As a drone dock's hood comes down, this part pushes the drone's idle propeller blades inward, clear of the hood's side wall.

- Datum: front of the hood's rim, x rearward, z up, w from the middle plane, in mm.
- It attaches to the inner edge of the hood's ASA rim: w 295, z 0.5 to 6.5, along the whole side.
- Rotor axes with the hood closed: x 323 and 583, w 208. Blades are 140 long, 170 and 220 above the rim, free to turn and stopped at any angle.
- Below the rim it may dip into a gutter: free between w 285 and 298, floor at z -59.
- Two pivot pads on the hood's side wall, 80 across, at x 187, z 160 and at x 595, z 126, reach in to w 294, and their stud heads, 30 across, to w 291. Keep clear of them.
- Load: a few newtons from a blade. Sun and frost.
- 400 a year, left and right.

The loads are small and the part is flat, so it is routed from 4 mm sheet. A laser would melt the edges of ASA and give off hydrogen cyanide. ASA matches the rim: the two grow together in the sun, and the glued joint along the rim is not sheared.

The plate stands between w 291 and 295. A rotor axis at w 208 is then 83 mm away, less than the 140 mm blade, so a blade standing outward is met and turned in.

Toward the front a lobe reaches 55 mm below the rim, to meet blades ahead of it. Closed, the lobe hangs in the gutter, 4 mm above its floor. Its edge is made of arcs, so that a blade slides along it instead of catching. Toward the rear the lower edge runs level, 1 mm below the rim. A notch separates the two, its inner corner rounded by the cutter, and the upper edge rises to a crown 174 mm high, passing the front pivot pad with 2.6 mm to spare. Being flat, the same blank serves left and right.

The part in CadQuery (millimetres):

```python
"""Blade guide. Sweeps the idle propeller blades inward as the hood comes down.

Drawn lying flat: x as in the brief, y for the brief's z, and z through the thickness.
"""

import cadquery as cq

GUIDE_THICK = 4
GUIDE_MIDDLE = 345
GUIDE_LOBE = [(14, 12), (36, -24), (90, -46), (150, -55), (210, -50), (260, -32), (308, 4)]
GUIDE_CROWN = [(14, 40), (80, 32), (125, 42), (165, 75), (208, 122), (262, 156), (GUIDE_MIDDLE, 174)]

crown = GUIDE_CROWN + [(2 * GUIDE_MIDDLE - x, z) for x, z in GUIDE_CROWN[-2::-1]]

guide = (
    cq.Workplane("XY")
    .moveTo(*GUIDE_LOBE[0])
    .threePointArc(GUIDE_LOBE[1], GUIDE_LOBE[2])
    .threePointArc(GUIDE_LOBE[3], GUIDE_LOBE[4])
    .threePointArc(GUIDE_LOBE[5], GUIDE_LOBE[6])
    .lineTo(GUIDE_MIDDLE, 58)
    .lineTo(2 * GUIDE_MIDDLE - GUIDE_LOBE[-1][0], 4)
    .lineTo(450, -1)
    .lineTo(crown[-1][0] - 14, -1)
    .lineTo(crown[-1][0], 12)
    .lineTo(*crown[-1])
    .threePointArc(crown[11], crown[10])
    .threePointArc(crown[9], crown[8])
    .threePointArc(crown[6], crown[4])
    .threePointArc(crown[3], crown[2])
    .threePointArc(crown[1], crown[0])
    .close()
    .extrude(GUIDE_THICK)
)

result = guide
```
